- Closes the round opening under the cast base of a floor-standing robot, through which its cables and carrier bolts are reached.
- Datum: the middle of the opening, at floor level. The opening is 196 mm across. A machined seat of 238 mm diameter surrounds it, facing down, 13 mm above the floor.
- The seat has four M5 threads at x ±63, y ±90. A 1 mm nitrile gasket lies between.
- Nothing, screw heads included, may come within 2 mm of the floor.
- It carries no working load, only the gasket's squeeze and knocks when the base is set down.
- Dust and splashed water, IP54.
- 400 a year.

This is a lid that nobody sees, so it should be one flat cut and nothing more. I laser a 236 mm disc from 3.04 mm DC01 sheet, which leaves 1 mm all round in the seat, and zinc plate it against damp floors.

The height is the only tight dimension. Below the gasket there are 12 mm. The sheet takes 3 and an M5 cap head 5, so 4 mm stay free above the floor and the holes need no countersinks.

Ten M5 screws hold the lid, 110 mm from the middle. With 5.5 mm holes that leaves 5 mm of metal outside them, and 9 mm of gasket between the holes and the opening. With the seat's four threads alone, the longest stretch between two screws would be 180 mm. The 3 mm sheet, without a folded rim, is too weak to keep that stretch pressed on the gasket, so on four screws the lid wouldn't seal to IP54. Only 0.1 N/mm² on the 20 mm wide gasket is 2 N per mm, and would bow the 55 mm of sheet outside the screws by about 5 × 2 × 180⁴ / (384 × 206000 × 129) = 1 mm, as much as the gasket is thick. So the lid has six more holes, at x ±104, y ±35 and at x 0, y ±110. The longest stretch is now 70 mm, and the same pressure bows the 14 mm of sheet outside it by about 5 × 2 × 70⁴ / (384 × 206000 × 33) = 0.09 mm. That is less than half of the 0.2 mm by which the screws squeeze the gasket, so it stays pressed all round.

The six new screws need something to hold in. I ask the base's designer for six more M5 threads at these places, 9 mm deep, and the gasket's designer for six more 5.5 mm holes. The lid seals only with all ten screws in.

The part in CadQuery (millimetres):

```python
"""Floor cover. z = 0 is its underside, 9 mm above the floor."""

import cadquery as cq

CLEAR = {3: 3.4, 4: 4.5, 5: 5.5, 6: 6.6, 8: 9, 10: 11, 12: 13.5, 16: 18}
SHEET = 3.04
FLOOR_COVER_D, FLOOR_SCREW = 236, (63, 90)
FLOOR_MORE_SCREWS = [(104, 35), (-104, 35), (-104, -35), (104, -35), (0, 110), (0, -110)]  # without them the sheet bows off its gasket

result = (
    cq.Workplane("XY")
    .circle(FLOOR_COVER_D / 2)
    .rarray(2 * FLOOR_SCREW[0], 2 * FLOOR_SCREW[1], 2, 2)
    .circle(CLEAR[5] / 2)
    .pushPoints(FLOOR_MORE_SCREWS)
    .circle(CLEAR[5] / 2)
    .extrude(SHEET)
)
```
